When a robot's shoulder overruns its travel, a groove in the cast arm runs against a fixed steel block. A cushion on each end of the block takes the blow.

- It sits in a reamed Ø8 hole, 7 mm deep, in the block's end face.
- Its front must stand 12 mm from that face.
- The groove is 25 mm wide, and the cushion lies on its middle line, 85 mm from the shoulder's axis.
- Stalled drive plus gravity: 16.5 kN, to be borne without lasting change.
- Full-speed blow: about 134 J. The force must stay well under 71 kN, at which the block would slip.
- It may be spoilt by such a blow, if it can be changed.
- Greasy surroundings, no maintenance. 600 a year.

Two loads bracket the choice: it must not yield at 16.5 kN, yet it must crush well before 71. Rubber of this size would be flattened by the first, and steel would not give at the second. Soft aluminium lies between them.

In 1050-H14, which yields near 100 MPa, a Ø18 head with a 1 mm chamfer meets the groove on a Ø16 face of 201 mm². The stall gives 82 MPa there, and yielding starts at about 20 kN. A full blow then crushes the head by some 4 mm: the force climbs from 20 kN to an estimated 46 kN as the head spreads, about 33 kN on average, and 134 J / 33 kN = 4.1 mm. It swells to about Ø22, which fits the groove's 25 mm width but will rub its floor, 10 mm from the cushion's axis.

The stem is Ø8.04 × 7, which is 0.025 to 0.04 mm over a hole reamed to H7. That is a heavy press fit, but the soft stem yields in it, which keeps the force to some 2 kN. The groove hides the cushions, so the arm must first be slung and taken off the shoulder; then a spoilt cushion can be twisted out with pliers and a new one driven in. Both diameters are turned from bar.

The part in CadQuery (millimetres):

```python
"""Stop cushion."""

import cadquery as cq

CUSHION_D = 18
CUSHION_L = 12
CUSHION_STEM = (8, 7)

edge = 1

result = (
    cq.Workplane("XY")
    .circle(CUSHION_D / 2)
    .extrude(CUSHION_L)
    .faces("<Z")
    .workplane()
    .circle((CUSHION_STEM[0] + 0.04) / 2)
    .extrude(CUSHION_STEM[1])
    .faces("<Z or >Z")
    .edges()
    .chamfer(edge)
)
```
